Two bearings carry each rotor of our drone on a 15 mm shaft. Their inner rings must be held apart so that one M6 screw at the shaft's end can clamp the whole stack against a shoulder. Please design what goes between them.

The facing sides of the bearings are 18.5 mm apart. The inner rings are 15 mm in the bore and 19.2 mm outside; the outer rings and seals beyond that do not turn with the shaft. The fixed housing round the gap has a 26 mm bore. Reckon with 5 kN of clamping force and 3,600 rpm. The space is sealed and dry. Six rotors an aircraft make 1,200 a year.

Only the inner rings may be touched, so the outside has to stay below 19.2 mm. I make it 18 mm, which leaves 0.6 mm to the ring's edge and 4 mm to the housing. The bore is 15.2 mm: it slides over the shaft without gripping and stays nearly centred at speed.

That ring has an area of 73 mm², so 5 kN presses it with 68 MPa. 6061-T6 carries this easily, and steel would only add weight.

Length is the one dimension that matters, 18.5 mm with both ends square, since a tilted face would cock the bearings. It is therefore turned from tube and faced at both ends. In a dry, sealed space it needs no coating, and a coating would only blur the length.

The part in CadQuery (millimetres):

```python
"""Bearing spacer."""

import cadquery as cq

BEARING = (15, 28, 7)  # 6902-2RS with C3 clearance
LOWER_BEARING_Z = 27
UPPER_BEARING_Z = 52.5
SPACER_BORE, SPACER_LENGTH = BEARING[0] + 0.2, UPPER_BEARING_Z - LOWER_BEARING_Z - BEARING[2]
SHAFT_SHOULDER = 18
outer = SHAFT_SHOULDER
inner = SPACER_BORE
high = SPACER_LENGTH

body = cq.Workplane("XY").circle(outer / 2).circle(inner / 2).extrude(high)

result = body
```
